The oven's front cover has an instrument window whose cut edge needs a neat lip. The cover is painted steel, 1.52 mm thick, and the opening is 323.2 × 203.2 mm with corners of 3.1 mm radius. Two equal pieces are to close the ring between them, flush with the cover's face in front.

Behind the cover lies a recessed tray. Its walls stand 163.2 mm to each side of the window's centre and 103.2 mm above and below. The side walls start in rounded bends that end 4.6 mm behind the cover's face, and the tray's floor is 22 mm behind that face. Your lip has to hide those bends and the gap beside them without touching the tray.

Keep at least 316 × 196 mm clear for the gauge and flow meters. The lip carries no load, but people will see it and touch it. At 60 ovens a year we need 120 pieces.

A lip folded out of the cover's own sheet would gape at the corners, because neighbouring tabs would need the same square of metal. So the lip is a separate strip of 1.52 mm DC01 steel, like the cover, and can be welded in, ground flush and painted with it.

Each piece is a U with two bends: 320 mm clear inside, with legs 100 mm long. Two of them meet halfway up the short sides, so the seams lie on flat metal and not in a corner. The ring measures 323.0 × 203.0 mm outside and fits the opening with 0.1 mm to spare all round. Its bends are 3.0 mm outside, to suit the opening's corners.

The strip is 11 mm deep. It reaches 6.4 mm past the tray's rounded bends, which hides them, and ends 11 mm short of the tray's floor. Beside the tray's walls 1.7 mm remains free.

The part in FreeCAD (millimetres):

```python
"""Window rim. Half of the lip round the instrument window, welded in and ground flush."""

import FreeCAD as App
import Part
from FreeCAD import Vector

T = 1.52
WINDOW_W = 320
WINDOW_H = 200
WINDOW_LIP = 11


def arched(a, b, r):
    """A block of half width a and height b, with its two top corners rounded to r."""
    block = Part.makeBox(2 * a, WINDOW_LIP, b, Vector(-a, 0, 0))
    corners = [e for e in block.Edges
               if abs(e.CenterOfMass.x) > a - 0.01 and e.CenterOfMass.z > b - 0.01]
    return block.makeFillet(r, corners)


a, b = WINDOW_W / 2, WINDOW_H / 2
# a strip, not a fold of the cover
rim = arched(a + T, b + T, 2 * T).cut(arched(a, b, T))

result = rim
Part.show(result)
```
